- The part that an operator holds to lead a robot arm, with up to 50 N. 200 a year.
- Datum: the arm's axis, and the joint plane with the handle's fixed nose; distances run backwards from it.
- The nose has an oval tongue, 36.5 x 28.5 mm and 21 mm long, centred 63.5 mm from the axis. A 26 mm wide web joins it on the arm's side. Three M4 screws enter its end: one 57 mm from the axis, two at 69.5 and 17 apart. Two leads leave it at 66.
- An enabling key on each side, 71 mm back: oval, 34 x 18 mm, body 7 mm deep, with two leads behind.
- A round keypad for the thumb, 46.9 mm across with a 43 mm seat. Its board is 35 mm across, 30.6 over two flats, with its underside 7 mm down and two 2.2 mm tapping screws, 14 mm from its centre at 225° and 315°.
- The arm beside it is 86 mm across and turns from 33 mm back. At the grip's rear end it swells to 44.5 mm from its axis.

A hand wants an oval that fills the palm, and the inside needs pockets facing four ways. A mould for that would need several slides, for 200 pieces a year. Printed PA12 needs no tool.

The grip widens from 42 mm at the nose to about 50 mm at the keypad, so that the hand doesn't slip off. The rear is cut aslant by 34°, which turns the keypad outwards to the thumb.

The wall is 2.5 mm at the tongue and round the front of the hollow, and thicker under the keypad and towards the arm, but for 1.4 mm beside the board's pocket, towards the keys. The front slips over the tongue, with a slot 26.5 mm wide for its web. Behind the tongue, a 6 mm bulkhead takes the three M4 screws, which are driven from the rear before the keypad closes it.

Each enabling key stands on the floor of its own pocket, with 0.3 mm all round, so a hard squeeze goes into the grip and not into the wires. Holes of 7 mm let the leads and their plugs through.

A plain oval can trap a finger. The turning arm passes 4 to 5 mm under it, and the gap is about 19 mm wide at the sides, so a fingertip that reaches round can be drawn in. So the underside is filled out to 20 mm on each side of the middle, with a hollow face 46.5 mm from the arm's axis. That leaves 2 to 3.5 mm, and up to 4 mm keeps a fingertip out. The filling adds about 21 g. It ends square at the grip's rear tip, as the arm swells further behind it. The filled grip must be slipped on with the arm's last joint turned half round from zero: it starts 21 mm further back, where the arm swells to about 49 mm from its axis on one side, but stays within 44 mm on the other.

CAD program (build123d, mm):

```python
"""Handle grip. An oval tube, filled out towards the arm, that widens to the rear, where it is cut aslant for the keypad.
Z is the arm's axis, and the grip lies towards -Y. The joint plane is at z = 43, and the rear is towards -Z."""

import math
from types import SimpleNamespace as Sizes
from build123d import *

CLEAR = {2: 2.4, 3: 3.4, 4: 4.5, 5: 5.5, 8: 9}
SINK = {3: 6, 4: 7.5}  # counterbores
BALL_BEARINGS = {"6805": (25, 37, 7), "6803": (17, 26, 5), "6704": (20, 27, 4), "6702": (15, 21, 4), "6700": (10, 15, 4)}
SNAP_PLAY = 0.05
SNAP_LAND = 1.2
REAR_LIP = 0.8
BRAKE_HUB_LENGTH = 8
CAP_THICK = 8
CAP_PILOT = 1.5
MID_WALL = 6
WAVE_WASHER = 0.8
THIN_WALL = 1.5
ENCODER_ROOM = 9
ENCODER_SHIM = 0.5
REAR_FLOOR = 5
BOARD_LIFT = 4
SPOKE_END = 8


def joint_module(**sizes):
    """Sizes of the arm's last joint. The grip uses only its skin, the arm's radius."""
    m = Sizes(**sizes)
    m.skirt, m.rim_screws, m.body, m.groove = m.skin - 3, m.skin - 6, m.skin - 9, m.skin - 1.5
    m.inner, m.outer, m.roller_width = m.roller[0] / 2, m.roller[1] / 2, m.roller[2]
    m.hub, m.can = m.inner + 3, m.stator + THIN_WALL
    m.spoke_root, m.spoke_tip = m.hub + 2, m.skirt - SPOKE_END
    m.radial_z = m.ring / 2 - 0.25
    m.roller_back = m.ring + m.reach
    m.roller_front = m.roller_back + m.roller_width
    m.sensor_back = m.roller_front + 4.5
    m.sensor_front = m.sensor_back + m.sensor_thick
    m.cup_z = m.roller_back - 4
    m.spline_front = m.cup_z - m.cup_depth
    m.spline_back = m.spline_front - m.spline_width
    m.cap_back = m.spline_back - CAP_THICK
    m.front_bearing_z = m.spline_back - 5.5 - BALL_BEARINGS[m.front_bearing][2]
    m.stack_front = m.cap_back - CAP_PILOT - 1 - m.overhang
    m.stack_back = m.stack_front - m.stack
    m.wall_front = m.stack_back - m.overhang - 1
    m.brake_front = m.wall_front - MID_WALL
    m.brake_back = m.brake_front - m.brake_length
    m.floor_front = m.brake_back - ENCODER_ROOM
    m.floor_back, m.reader_z = m.floor_front - REAR_FLOOR, m.floor_front + ENCODER_SHIM
    m.board_z, m.tube_bearing_z = m.floor_back - BOARD_LIFT, m.floor_back + REAR_LIP
    m.tube = BALL_BEARINGS[m.tube_bearing][0] / 2
    m.journal, m.rear_journal = BALL_BEARINGS[m.front_bearing][0] / 2, BALL_BEARINGS[m.rear_bearing][0] / 2
    m.cap_boss = m.front_bearing_z - SNAP_PLAY - m.snap_ring[1] - SNAP_LAND
    m.rear_bearing_z = m.wall_front - BALL_BEARINGS[m.rear_bearing][2]
    m.washer_z, m.hub_back = m.rear_bearing_z - WAVE_WASHER, m.brake_front - BRAKE_HUB_LENGTH
    m.nose, m.tail = m.journal - 0.5, m.rear_journal - 0.25
    return m


SMALL = joint_module(
    name="Small", skin=43, ring=10, reach=2, screw=3, radial_length=12, radial_thread=6, roller=(30, 55, 10), clamp_screws=30.75, sensor_thick=7, spokes=4, spoke=3.5, rim_count=8, rim_length=12,
    gear=17, spline=30, spline_width=6.5, spline_screws=27, spline_length=16, cup=21.5, cup_depth=21.4, cup_room=24,
    boss=13.6, boss_bore=6.5, boss_thick=3.5, boss_screws=9.5, boss_count=6, boss_length=12, hub_screws=11,
    stator=25, air_gap=17.5, rotor_bore=13, stack=8, overhang=4, rotor_land=2, bay_corner=3.4, motor_screws=30.75, phase_wire=1.2,
    front_bearing="6803", rear_bearing="6702", tube_bearing="6700", seal=(17, 23, 4), tube_seal=(11, 17, 4), snap_ring=(2, 1.2), snap_depth=1, snap_width=2.5, shaft_bore=5.9, tube_bore=4,
    brake=23, brake_length=12, brake_screws=20, rated=17.5, peak=40, gear_torque=24, motor_torque=0.25, brake_torque=0.4)
GRIP_ROWS = [(43, 63.5, 21, 17), (-70, 70, 26, 21)]  # z, distance from the axis, half width, half height
GRIP_FRONT, GRIP_WALL, KEYPAD_Z, KEYPAD_TILT = GRIP_ROWS[0][0], 2.5, -50, 34
TONGUE_BACK = 22
TONGUE_WEB = 26
BULKHEAD = 6
KEYPAD_RADIUS = 23.5
KEYPAD_THICK = 2
KEYPAD_SEAT, KEYPAD_BOARD_RADIUS, KEYPAD_BOARD_FLAT, KEYPAD_BOARD_PLAY, KEYPAD_BOARD_DEPTH, KEYPAD_SCREWS = 21.5, 17.5, 15.3, 0.4, 7, 14
SIDE_KEY_LENGTH, SIDE_KEY_WIDTH, SIDE_KEY_Z = 34, 18, -28
SIDE_KEY_DEPTH, SIDE_KEY_PLAY = 7, 0.3  # each enabling key stands on the floor of a pocket
HANDLE_HOLE = 7
FILL_HALF, FILL_RADIUS, FILL_ROUND, FILL_END = 20, 46.5, 1, -63.6  # the filling's half width, hollow face, rounded edges and square rear end


def polar(radius, angle):
    return radius * math.cos(math.radians(angle)), radius * math.sin(math.radians(angle))


def corners(profile):
    """A turned profile's points (radius, z); a third number chamfers that corner."""
    points = []
    for before, point, after in zip([profile[-1], *profile], profile, [*profile[1:], profile[0]]):
        here = Vector(point[:2])
        sides = [here + (Vector(other[:2]) - here).normalized() * point[2] for other in (before, after)] if len(point) > 2 else [here]
        points += [(p.X, p.Y) for p in sides]
    return points


def section(profile):
    """A half section, to revolve about z."""
    return Face(Wire.make_polygon([(r, 0, z) for r, z in corners(profile)]))


def rod(diameter, top, bottom):
    return Solid.make_cylinder(diameter / 2, top - bottom, Plane.XY.offset(bottom))


def stepped(*points):
    """A cutter about z, from its outline."""
    return Solid.revolve(section([(0, points[0][1]), *points, (0, points[-1][1])]), 360, Axis.Z)


def counterbored(size, sink, depth):
    return stepped((SINK[size] / 2, 0), (SINK[size] / 2, -sink), (CLEAR[size] / 2, -sink), (CLEAR[size] / 2, -depth))


def down(places, z):
    """Places whose screws point down from z."""
    return [Pos(x, y, z) for x, y in places]


def up(places, z):
    return [Pos(x, y, z) * Rot(180, 0, 0) for x, y in places]


def at(places, cutter):
    return [place * cutter for place in places]


def grip_row(z):
    """The grip's distance from the axis, half width and half height at z."""
    front, back = GRIP_ROWS
    return [a + (b - a) * (z - front[0]) / (back[0] - front[0]) for a, b in zip(front[1:], back[1:])]


def grip_oval(z, inset=0):
    axis, wide, high = grip_row(z)
    with BuildSketch(Plane.XY.offset(z)) as oval:
        with Locations((0, -axis)):
            Ellipse(wide - inset, high - inset)
    return oval.sketch


def grip_filling():
    """It fills the wedge between grip and arm, so that the turning arm draws no fingertip in."""
    with BuildSketch() as filling:
        Rectangle(2 * FILL_HALF, grip_row(GRIP_FRONT)[0], align=(Align.CENTER, Align.MAX))
        Circle(FILL_RADIUS, mode=Mode.SUBTRACT)
        fillet(filling.vertices().group_by(Axis.Y)[-1], FILL_ROUND)
    return filling.sketch


GRIP_SCREWS = [(0, -57), (-8.5, -69.5), (8.5, -69.5)]
GRIP_LEAD = 66
GRIP_END = GRIP_ROWS[1][0]
KEYPAD_FRAME = Pos(0, -grip_row(KEYPAD_Z)[0], KEYPAD_Z) * Rot(180 - KEYPAD_TILT, 0, 0)
SIDE_KEYS = {name: Pos(side * grip_row(SIDE_KEY_Z)[1], -grip_row(SIDE_KEY_Z)[0], SIDE_KEY_Z) * Rot(0, side * 90, 0) for name, side in (("right key", 1), ("left key", -1))}


def keypad_screws():
    return [polar(KEYPAD_SCREWS, angle) for angle in (225, 315)]


def keypad_board_outline(play=0):
    """Its flats leave a wall to the pockets of the enabling keys."""
    with BuildSketch() as outline:
        Circle(KEYPAD_BOARD_RADIUS + play)
        Rectangle(2 * (KEYPAD_BOARD_FLAT + play), 2 * KEYPAD_RADIUS, mode=Mode.INTERSECT)
    return outline.sketch


bulkhead = TONGUE_BACK - BULKHEAD
with BuildPart() as room:
    loft([grip_oval(bulkhead, GRIP_WALL), grip_oval(GRIP_END, GRIP_WALL)])
    split(bisect_by=Plane(KEYPAD_FRAME).offset(-KEYPAD_BOARD_DEPTH - 7), keep=Keep.BOTTOM)
    loft([grip_oval(0, 9), grip_oval(GRIP_END, 10)])
    with BuildSketch(*(Plane(frame).offset(-SIDE_KEY_DEPTH - GRIP_WALL) for frame in SIDE_KEYS.values())):
        SlotOverall(SIDE_KEY_LENGTH + 2 * GRIP_WALL, SIDE_KEY_WIDTH + 2 * GRIP_WALL)
    extrude(amount=2 * SIDE_KEY_DEPTH, mode=Mode.SUBTRACT)
with BuildPart() as grip:
    loft([grip_oval(GRIP_FRONT), grip_oval(GRIP_END)])
    extrude(Pos(0, 0, FILL_END) * grip_filling(), GRIP_FRONT - FILL_END)
    split(bisect_by=Plane(KEYPAD_FRAME), keep=Keep.BOTTOM)
    add(room.part, mode=Mode.SUBTRACT)
    extrude(grip_oval(GRIP_FRONT, GRIP_WALL), TONGUE_BACK - GRIP_FRONT, mode=Mode.SUBTRACT)
    add(KEYPAD_FRAME * stepped((KEYPAD_SEAT + 1, 1), (KEYPAD_SEAT - 1, 1 - KEYPAD_THICK)), mode=Mode.SUBTRACT)
    extrude(KEYPAD_FRAME * keypad_board_outline(KEYPAD_BOARD_PLAY), -KEYPAD_BOARD_DEPTH, mode=Mode.SUBTRACT)
    add([KEYPAD_FRAME * hole for hole in at(down(keypad_screws(), -KEYPAD_BOARD_DEPTH), rod(1.75, 0, -5.5))], mode=Mode.SUBTRACT)
    with Locations((0, -SMALL.skin, TONGUE_BACK)):
        Box(TONGUE_WEB + 0.5, 29, GRIP_FRONT, align=(Align.CENTER, Align.CENTER, Align.MIN), mode=Mode.SUBTRACT)
    add(at(up(GRIP_SCREWS, GRIP_END), counterbored(4, bulkhead - GRIP_END, TONGUE_BACK - GRIP_END)), mode=Mode.SUBTRACT)
    add(Pos(0, -GRIP_LEAD, TONGUE_BACK) * rod(HANDLE_HOLE, 0, -BULKHEAD), mode=Mode.SUBTRACT)
    with BuildSketch(*(Plane(frame).offset(-SIDE_KEY_DEPTH) for frame in SIDE_KEYS.values())):
        SlotOverall(SIDE_KEY_LENGTH + 2 * SIDE_KEY_PLAY, SIDE_KEY_WIDTH + 2 * SIDE_KEY_PLAY)
    extrude(amount=2 * SIDE_KEY_DEPTH, mode=Mode.SUBTRACT)
    add(at(SIDE_KEYS.values(), rod(HANDLE_HOLE, 0, -SIDE_KEY_DEPTH - GRIP_WALL - 1)), mode=Mode.SUBTRACT)

result = grip.part
```
